An 8 mm bore rubber fuel hose has to be connected to the outlet of a zinc tap body, and stay on when somebody pulls it with 130 N. The body offers a 6.5 mm bore, 7.5 mm deep from its flat end face, with a 0.25 mm lead-in; deeper than 5 mm from that face its wall thins to 1.25 mm and mustn't be stretched. Petrol needs a clear 3 mm way through, rain and road salt reach the outside, there is 25 mm of length beyond the face, and 30,000 are needed a year.

A round part with a through bore is a lathe job: free-cutting steel 11SMnPb30, turned from bar and zinc plated against salt.

The shank is 7 mm long. Only its outer 4 mm, at 6.52 mm before plating, is a light press, so the thin wall deeper in isn't stretched. The rest is 6.4 mm, which leaves a 0.05 mm gap a side for retaining compound, which wets the whole shank and carries the pull: about 131 mm² at an assumed lasting 3 MPa is 390 N, three times the load.

An 8.3 mm collar stops the shank at the face, 0.5 mm short of the bore's end. Three rounded ridges, 8.5 mm across, stretch the 8 mm hose by 0.5 mm, and a 7.3 mm nose starts it. Alone they don't hold 130 N: on a plain hose with a 3 mm wall and a modulus of 6 MPa, the stretch presses with about 0.15 MPa on 190 mm² of crests, which is 29 N, and even a friction of 1 makes that less than a quarter of the pull. The hose is therefore fitted with a 9 mm wide stainless screw clip, sized to its outside, over the two inner ridges, so that the clamped hose would have to climb the outer one to come off. The clip's screw sits on the side away from the tap's lever. At an assumed friction of 0.3 the pull needs 130 / 0.3 = 433 N of press. The stretch gives 29 N of it, and the other 404 N comes from the clip. The rubber passes the clip's pressure on to a smaller round, 8.5 mm against about 14.3 mm outside, so the clip must press with 404 × 14.3 / 8.5 = 680 N. That takes 680 / (2π) = 108 N of tension in its band, a small part of what its screw can pull. The grip at 130 N with the clip is to be tested. The 4.5 mm bore is well over the 3 mm asked and leaves 0.95 mm of wall in the shank.

The part in FreeCAD (millimetres):

```python
"""Hose barb."""

import FreeCAD as App
import Part
from FreeCAD import Vector
from math import radians, sin, tan

BARB_L, BARB_D, BARB_ROOT_D, BARB_NOSE_D, BARB_COLLAR_D, BARB_COLLAR_L = 15.5, 8.5, 7.7, 7.3, 8.3, 0.5
RIDGES, RIDGE_PITCH, RIDGE_CREST, RIDGE_FLANK, RIDGE_R = 3, 4.9, 2.4, 0.8, 1.2  # a 9 mm screw clip over the two inner ridges holds the hose
BARB_BORE, SHANK_L, SHANK_LEAD = 4.5, 7, 0.5
BAND_D, BAND_L = 6.52, 4  # a light press, 0.03 with its plating, in the thick end of the boss
PILOT_D = 6.4  # leaves a gap for fuel-proof anaerobic retaining compound, which seals and locks the barb


def lean(length, angle):
    return length * tan(radians(angle))


def corner_arc(before, corner, after, radius):
    """The arc that rounds a corner between two straight lines."""
    u = (before - corner).normalize()
    v = (after - corner).normalize()
    half = u.getAngle(v) / 2
    reach = radius / tan(half)
    middle = corner + (u + v).normalize() * (radius / sin(half) - radius)
    return Part.Arc(corner + u * reach, middle, corner + v * reach)


def barb_outline():
    """Half the barb's section: x is the radius, z runs from the shoulder to the tip."""
    root, crest = BARB_ROOT_D / 2, BARB_D / 2
    shank = [(PILOT_D / 2 - lean(SHANK_LEAD, 15), -SHANK_L), (PILOT_D / 2, SHANK_LEAD - SHANK_L), (PILOT_D / 2, -BAND_L - SHANK_LEAD), (BAND_D / 2, -BAND_L), (BAND_D / 2, 0)]
    collar = [(BARB_COLLAR_D / 2, 0), (BARB_COLLAR_D / 2, BARB_COLLAR_L), (root, 2 * BARB_COLLAR_L)]
    ridge = [(root, -RIDGE_CREST - 2 * RIDGE_FLANK), (crest, -RIDGE_CREST - RIDGE_FLANK), (crest, -RIDGE_FLANK), (root, 0)]
    ridges = [(r, BARB_L + z - k * RIDGE_PITCH) for k in reversed(range(RIDGES)) for r, z in ridge][:-1]
    start = (BARB_BORE / 2, -SHANK_L)
    points = [start, *shank, *collar, *ridges, (BARB_NOSE_D / 2, BARB_L), (BARB_BORE / 2, BARB_L), start]
    vectors = [Vector(r, 0, z) for r, z in points]

    edges = []
    end = vectors[0]
    for i in range(1, len(points) - 1):
        # the corners of the ridges, between the collar and the tip
        if points[i] in ridges:
            arc = corner_arc(vectors[i - 1], vectors[i], vectors[i + 1], RIDGE_R).toShape()
            edges += [Part.LineSegment(end, arc.Vertexes[0].Point).toShape(), arc]
            end = arc.Vertexes[-1].Point
        else:
            edges.append(Part.LineSegment(end, vectors[i]).toShape())
            end = vectors[i]
    edges.append(Part.LineSegment(end, vectors[-1]).toShape())
    return Part.Face(Part.Wire(edges))


barb = barb_outline().revolve(Vector(0, 0, 0), Vector(0, 0, 1), 360)

result = barb
Part.show(result)
```
